Two jaws swing in this carrier at the mouth of a small air gripper, and a wedge slides through it to close them. Y runs rearward from the housing's rim; X is the opening direction.

- Housing: steel, bore 16 mm, 22 mm deep; rim 18 mm across.
- Jaws: 6.5 mm thick, tails to Y 13.14; pins 2.5 × 11.8 mm at X ±3, Y 3, centred on the axis. Up to 160 N a pin.
- Fingers straddle the jaws' front ends and reach back to Y −5.9 with the jaws open.
- Wedge: head 6.3 mm thick, back to Y 16.57; rod 4.98 mm.
- Piston: nose 8 mm across at Y 28.2, to be stopped after 3.49 mm forward. Air ahead of it must escape.
- Return spring: 8.5 mm inside, seated at Y 19.8.
- Two inserts, 4.54 mm across, square to X at Y 7.1, from 4.1 mm off the axis to the bore. Screw tips reach 4.0 mm.
- 5 to 60 °C; low mass; 2,000 a year.

Low mass and sliding jaws point to acetal. It is turned from rod, and the seats are reamed before the slot is milled.

The slot is 6.53 mm wide, which gives the jaws 0.03 mm of side play, and it ends at Y 16.6, just clear of the wedge. By 60 °C the acetal outgrows the steel bore by about 0.06 mm. The spigot is therefore 15.92 mm, so that the cheeks aren't squeezed onto the jaws.

Pin seats of 2.48 mm grip the pins and end in a floor that sets their depth. At 160 N the cheeks bear about 14 MPa. The 4.5 mm insert seats grip in the same way, with 2.4 mm holes below for the screw tips.

An 8 mm sleeve reaches to Y 24.71. It stops the piston, centres the spring and lengthens the rod's 5 mm bearing to 7.8 mm. Two flats, 14.8 mm apart, vent the air into the slot.

The model, in FreeCAD:

```python
"""Cap."""

import FreeCAD as App
import Part
from FreeCAD import Vector
from math import cos, radians, sin, tan

BODY_D = 18
SEAT_D = 16
LEAD_IN = 0.3
FLOOR_Y = 35
SCREW_Y = 7.1
BUSH_Z = 4.1
JAW_OPEN, JAW_SHUT = 9.25, -1.25  # degrees a jaw: 18.5 open in all, and the tips meet 2.5 past parallel
JAW_T = 6.5
PIVOT_X, PIVOT_Y = 3, 3  # near the middle, where the cap's cheeks are thick
TAIL_X, TAIL_Y, TAIL_R = 4.5, 11, 2  # the round that rides on the wedge
PIN_D = 2.5
PIN_L = 11.8
CAP_D, CAP_L, CAP_CHAMFER, CAP_BLEND = 17.8, 5.7, 1.3, 0.3
SLOT_W = JAW_T + 0.03  # the jaws' side play
SLOT_END_Y = 16.6
SPIGOT_D, SPIGOT_L, SPIGOT_LEAD = SEAT_D - 0.08, 19.8, 0.5  # room for the acetal to grow at 60 C, so that jaws and rod stay free
VENT_AF = 14.8  # two flats let the air ahead of the piston out into the slot
PIN_SEAT_D, PIN_VENT_D = PIN_D - 0.02, 1.5  # press fit; the pin stops on the seat's floor, and the housing's wall shuts it in
PIN_MOUTH_Z, BUSH_MOUTH_Z, CAP_SINK_ANGLE = 6.4, 7.4, 60  # where the lead-in cones meet the seats
BUSH_SEAT_D, BUSH_FLOOR_Z = 4.5, BUSH_Z - 0.1  # the floor lies clear of the bush
SCREW_ROOM_D = 2.4  # for the screw's tip
GUIDE_D, GUIDE_MOUTH_D, GUIDE_MOUTH_ANGLE = 5, 6, 118  # bearing of the wedge's rod, 5 H7, and its lead-in
SLEEVE_D = 8  # lengthens that bearing, centres the piston spring and stops the piston
WEDGE_ANGLE = 24
LAND_L = 1.5
NOSE_L = 0.8
GROOVE_W = 3
GROOVE_Y = FLOOR_Y - LAND_L - GROOVE_W
PISTON_Y = GROOVE_Y - LAND_L
NOSE_Y = PISTON_Y - NOSE_L


def on_jaw(x, y, angle=JAW_OPEN):
    """Where a point of the right jaw lies when that jaw is opened by the angle."""
    u, v, a = x - PIVOT_X, y - PIVOT_Y, radians(angle)
    return PIVOT_X + u * cos(a) - v * sin(a), PIVOT_Y + u * sin(a) + v * cos(a)


def wedge_apex(angle):
    """The y at which the ramps would meet, when they touch the tails of jaws opened by the angle."""
    x, y = on_jaw(TAIL_X, TAIL_Y, angle)
    return y - (x * cos(radians(WEDGE_ANGLE)) - TAIL_R) / sin(radians(WEDGE_ANGLE))


def lead_in_d(seat_d, mouth_z):
    """The width of a seat's lead-in cone at the height of the spigot's crown."""
    return seat_d + (SPIGOT_D - 2 * mouth_z) * tan(radians(CAP_SINK_ANGLE / 2))


STROKE = round(wedge_apex(JAW_OPEN) - wedge_apex(JAW_SHUT), 2)
SLEEVE_Y = NOSE_Y - STROKE


def screw_places(diameter):
    """The start and the inward direction of each screw's hole."""
    return [(Vector(0, SCREW_Y, side * diameter / 2), Vector(0, 0, -side)) for side in (1, -1)]


def countersunk(start, direction, diameter, mouth_d, depth, angle):
    """A hole with a conical mouth, as a solid to cut away."""
    sink = (mouth_d - diameter) / 2 / tan(radians(angle / 2))
    mouth = Part.makeCone(mouth_d / 2, diameter / 2, sink, start, direction)
    bore = Part.makeCylinder(diameter / 2, depth - sink, start + direction * sink, direction)
    return mouth.fuse(bore)


section = Part.makePolygon([Vector(x, y, 0) for x, y in (
    (0, -CAP_L), (CAP_D / 2 - CAP_CHAMFER, -CAP_L), (CAP_D / 2, CAP_CHAMFER - CAP_L), (CAP_D / 2, 0),
    (SPIGOT_D / 2, 0), (SPIGOT_D / 2, SPIGOT_L - SPIGOT_LEAD), (SPIGOT_D / 2 - SPIGOT_LEAD, SPIGOT_L),
    (SLEEVE_D / 2, SPIGOT_L), (SLEEVE_D / 2, SLEEVE_Y - LEAD_IN), (SLEEVE_D / 2 - LEAD_IN, SLEEVE_Y),
    (0, SLEEVE_Y), (0, -CAP_L))])
cap = Part.Face(section).revolve(Vector(0, 0, 0), Vector(0, 1, 0), 360)
cap = cap.makeFillet(CAP_BLEND, [e for e in cap.Edges
                                 if isinstance(e.Curve, Part.Circle) and e.CenterOfMass.y < -CAP_CHAMFER])

# Jaw slot
cap = cap.cut(Part.makeBox(BODY_D, SLOT_END_Y + CAP_L, SLOT_W, Vector(-BODY_D / 2, -CAP_L, -SLOT_W / 2)))

# Bearing of the wedge's rod
cap = cap.cut(countersunk(Vector(0, SLOT_END_Y, 0), Vector(0, 1, 0),
                          GUIDE_D, GUIDE_MOUTH_D, SLEEVE_Y - SLOT_END_Y, GUIDE_MOUTH_ANGLE))

# Vent flats
for x in (-BODY_D / 2, VENT_AF / 2):
    cap = cap.cut(Part.makeBox((BODY_D - VENT_AF) / 2, SPIGOT_L - SLOT_END_Y, SLOT_W,
                               Vector(x, SLOT_END_Y, -SLOT_W / 2)))

# Pin seats, in line through one cheek and into the other
for side in (1, -1):
    start, down = Vector(side * PIVOT_X, PIVOT_Y, SPIGOT_D / 2), Vector(0, 0, -1)
    cap = cap.cut(countersunk(start, down, PIN_SEAT_D, lead_in_d(PIN_SEAT_D, PIN_MOUTH_Z),
                              (SPIGOT_D + PIN_L) / 2, CAP_SINK_ANGLE))
    cap = cap.cut(Part.makeCylinder(PIN_VENT_D / 2, SPIGOT_D, start, down))

# Seats of the thread bushes
for start, inward in screw_places(SPIGOT_D):
    cap = cap.cut(countersunk(start, inward, BUSH_SEAT_D, lead_in_d(BUSH_SEAT_D, BUSH_MOUTH_Z),
                              SPIGOT_D / 2 - BUSH_FLOOR_Z, CAP_SINK_ANGLE))
    cap = cap.cut(Part.makeCylinder(SCREW_ROOM_D / 2, SPIGOT_D / 2, start, inward))

result = cap.removeSplitter()
Part.show(result)
```
